Behind the face window of a reception robot, one part must hold two LED eyes and a camera, and hide everything else. The datum is the window's centre on the outside of a 2.5 mm shell. The window is 234.6 x 87.6 mm, filled by a 3 mm smoked panel with an upright oval hole, 52 x 70 mm, for the camera's view. The panel is bonded to the front of this part, which alone holds it. The eyes' middles lie 69 mm to each side and 5 mm up. Each is 60 mm square and 8 mm thick, on a board with screw holes at 69 x 50 mm. The camera board is 38 mm square with holes on a 32 mm square, and its lens, 14 mm across, stands out by 16 mm. The eyes' red light must not reach the lens. Loads are about 165 grams, of which the panel is 62; 30 robots are built a year.

Mask, hood and bosses for three boards are one intricate piece with hardly any load, 30 times a year. Printed in PA12 and painted black, it needs no tool.

The mask is a plate of 240 x 93 x 2 mm, which overlaps the window by 2.7 mm all round for bonding to the shell, and takes the panel on its front. Round openings of 60 mm show the eyes. Bosses 8.4 mm long hold the eye boards, leaving 0.4 mm of play for the 8 mm displays.

The hood is a closed funnel, 22 mm long. Its walls measure 2 mm parallel to the mask, but square to their slopes only 1.7 mm at the sides and 1.4 mm at top and bottom. It starts as the panel's oval and narrows to 24 x 28 mm at the camera's seat, so the eyes' direct light stays outside it. The seat has a 15 mm hole for the lens and four bosses on the 32 mm square. The lens reaches about 7 mm into the hood, which keeps its view wide.

The seat alone is not light-tight: 0.5 mm stays open round the lens, and the camera board stands 6.9 mm behind the seat, so red light that leaks behind the mask could get in. A ring of soft black foam, 14 mm inside, 24 mm outside and 8 mm thick, is therefore cut from sheet and slipped over the lens before the camera is screwed on. Seat and board squeeze it by 1.1 mm, which closes the way in all round and holds the ring without glue.

The part in FreeCAD (millimetres):

```python
"""Face bracket. The black mask behind the visor, with the lens hood, and bosses for the eyes and the camera."""

import FreeCAD as App
import Part
from FreeCAD import Vector

GLUE = 0.15
HEAD_WALL = 2.5
VISOR = (234, 87, 6)
LENS_OVAL = (26, 35)
EYE_X = 69
EYE_Y = 5
EYE_SQ = 60
EYE_T = 8
EYE_HOLES = (69, 50)
MASK_T, HOOD_L, CAMERA_SQ, CAMERA_HOLES, CAMERA_Z = 2, 22, 38, 32, -34


def grid(wide, high):
    return [(u * wide / 2, v * high / 2) for u in (-1, 1) for v in (-1, 1)]


def oval(wide, high, z):
    """A slot outline along y, from its half width and half height."""
    s = high - wide
    a, b = Vector(wide, -s, z), Vector(wide, s, z)
    c, d = Vector(-wide, s, z), Vector(-wide, -s, z)
    return Part.Wire([
        Part.LineSegment(a, b).toShape(),
        Part.Arc(b, Vector(0, high, z), c).toShape(),
        Part.LineSegment(c, d).toShape(),
        Part.Arc(d, Vector(0, -high, z), a).toShape(),
    ])


MASK_Z = -HEAD_WALL - GLUE
EYE_Z = MASK_Z - MASK_T - 0.4 - EYE_T
EYES = [(side * EYE_X, EYE_Y) for side in (1, -1)]
EYE_SCREWS = [(x + u, y + v) for x, y in EYES for u, v in grid(*EYE_HOLES)]

# mask plate with the eye openings
wide, high = VISOR[0] + 6, VISOR[1] + 6
body = Part.makeBox(wide, high, MASK_T, Vector(-wide / 2, -high / 2, MASK_Z - MASK_T))
corners = [e for e in body.Edges if e.BoundBox.ZLength > MASK_T / 2]
body = body.makeFillet(VISOR[2] + 3, corners)
body = body.cut([Part.makeCylinder(EYE_SQ / 2, MASK_T, Vector(x, y, MASK_Z - MASK_T)) for x, y in EYES])

# lens hood
hood, opening = [
    Part.makeLoft([
        oval(LENS_OVAL[0] + wall, LENS_OVAL[1] + wall, MASK_Z),
        oval(12 + wall, 14 + wall, MASK_Z - HOOD_L),
    ], True, False)
    for wall in (2, 0)
]
body = body.fuse(hood).removeSplitter().cut(opening)

# camera seat
side = CAMERA_SQ + 2
seat_z = MASK_Z - HOOD_L - 2.5
seat = Part.makeBox(side, side, 2.5, Vector(-side / 2, -side / 2, seat_z))
seat = seat.cut(Part.makeCylinder(7.5, 2.5, Vector(0, 0, seat_z)))  # a foam ring round the lens, between seat and board, keeps stray light out
body = body.fuse(seat).removeSplitter()

# screw bosses
for spots, top, foot, d in (
    (EYE_SCREWS, MASK_Z - MASK_T, EYE_Z, 2.4),
    (grid(CAMERA_HOLES, CAMERA_HOLES), MASK_Z - HOOD_L, CAMERA_Z, 1.8),
):
    bosses = [Part.makeCylinder(3.5, top - foot, Vector(x, y, foot)) for x, y in spots]
    holes = [Part.makeCylinder(d / 2, top - foot, Vector(x, y, foot)) for x, y in spots]
    body = body.fuse(bosses).removeSplitter().cut(holes)

result = body.removeSplitter()
Part.show(result)
```
